- Top plate of a grab's frame. It joins the frame to a rotator above.
- Datum: rotator axis.
- Slewing ring: bore 170 mm, twelve M12 screws on a 200 mm circle.
- Oil spindle, inside that ring: pilot 90 mm across and 8 mm deep, six M12 on a 132 mm circle, and a 12 mm dowel at 66 mm radius that reaches 26 mm down.
- From below comes a rod boss with a spigot 84.8 mm across and 28 mm long. Two 30 mm frame plates stand beneath, their inner faces 60.5 mm from the axis.
- A dirt skirt of 362 mm inside diameter turns round it.
- Loads: 60 kN pull and 1.8 kN m of turning. A cylinder also pushes the boss up with 339 kN, while the frame plates, 65 mm deep in the middle, are held down 175 mm either side.
- Soil and water come from below.
- Quantity: 60 a year.

Ring and spindle must share one axis, yet the frame plates are welded on underneath and will pull the disc. So it starts as a flame-cut S355 disc, and seats, pilots and dowel hole are finished after welding, in one clamping.

At 330 mm across it clears the skirt by 16 mm. It is 38 mm thick, so that the M12 threads can be 24 mm deep in blind holes; at least 6 mm stays below them to keep water out.

A raised pilot, 4 mm high, centres the slewing ring. The bore has two steps: 85 mm from below for the boss, and a 90 mm pilot, 9 mm deep, opened from above afterwards.

It is also the top chord of the frame plates, which bend when the cylinder pushes up. Six spindle screws at about 40 kN preload hold 6 × 40 × 0.12 × 0.066 = 1.9 kN m by friction, with the dowel in reserve.

The part in FreeCAD (millimetres):

```python
"""Head flange."""

import math

import FreeCAD as App
import Part
from FreeCAD import Vector


def polar(centre, radius, angle):
    a = math.radians(angle)
    return centre[0] + radius * math.cos(a), centre[1] + radius * math.sin(a)


def spaced(circle, count, start=0.0):
    """Even places on a bolt circle."""
    return [polar((0, 0), circle / 2, start + 360 * k / count) for k in range(count)]


LEAD = 1  # lead-in of bores
HEAD_D = 330
HEAD_T = 38
HEAD_STEP = 4
HEAD_BORE = 90
ROD_BOSS_SEAT, HEAD_BORE_DEPTH = 85, 9  # the boss is welded into the flange's first bore; only the spindle's pilot above it is opened afterwards
PILOT_PLAY = 0.05
SLEW_ID = 170
SLEW_INNER_SCREWS = spaced(200, 12, 15)
SPINDLE_FLANGE_T = 24
SPINDLE_SCREWS, SPINDLE_DOWEL, DOWEL_D, DOWEL_LENGTH = spaced(132, 6), (0, 66), 12, 50
METRIC = {8: (1.25, 6.8, 9), 10: (1.5, 8.5, 11), 12: (1.75, 10.2, 13.5), 16: (2, 14, 17.5)}


def bore_inside(d, z0, z1, edge=LEAD):
    return [(d + 2 * edge, z0), (d, z0 + edge), (d, z1 - edge), (d + 2 * edge, z1)]


def half_section(outside, inside):
    """Half the section of a turned piece, ready to revolve about z."""
    points = [Vector(d / 2, 0, z) for d, z in outside + inside[::-1]]
    return Part.Face(Part.makePolygon(points + points[:1]))


def hole_tool(*steps):
    """A stepped hole from z = 0 down, as (diameter, depth) pairs."""
    cylinders = [Part.makeCylinder(d / 2, depth, Vector(0, 0, -depth)) for d, depth in steps]
    return cylinders[0].multiFuse(cylinders[1:]).removeSplitter()


def tap_tool(d, depth):
    """A blind tapped hole, drilled two pitches deeper than its thread."""
    pitch, drill, _ = METRIC[d]
    return hole_tool((d, depth), (drill, depth + 2 * pitch))


HEAD_TAP_DEPTH, HEAD_PILOT_D, DOWEL_SEAT = 24, SLEW_ID - PILOT_PLAY, DOWEL_LENGTH - SPINDLE_FLANGE_T

outside = [(HEAD_D, 0), (HEAD_D, HEAD_T - HEAD_STEP), (HEAD_PILOT_D, HEAD_T - HEAD_STEP), (HEAD_PILOT_D, HEAD_T - LEAD), (HEAD_PILOT_D - 2 * LEAD, HEAD_T)]
step = HEAD_T - HEAD_BORE_DEPTH
inside = [*bore_inside(ROD_BOSS_SEAT, 0, HEAD_T)[:2], (ROD_BOSS_SEAT, step), (HEAD_BORE, step), *bore_inside(HEAD_BORE, 0, HEAD_T)[2:]]
part = half_section(outside, inside).revolve(Vector(0, 0, 0), Vector(0, 0, 1), 360)

tap = tap_tool(12, HEAD_TAP_DEPTH)
holes = [tap.translated(Vector(*p, HEAD_T - HEAD_STEP)) for p in SLEW_INNER_SCREWS]
holes += [tap.translated(Vector(*p, HEAD_T)) for p in SPINDLE_SCREWS]
dowel = hole_tool((DOWEL_D, DOWEL_SEAT + 2), (DOWEL_D - 0.3, DOWEL_SEAT + 3))
holes.append(dowel.translated(Vector(*SPINDLE_DOWEL, HEAD_T)))

result = part.cut(holes)
Part.show(result)
```
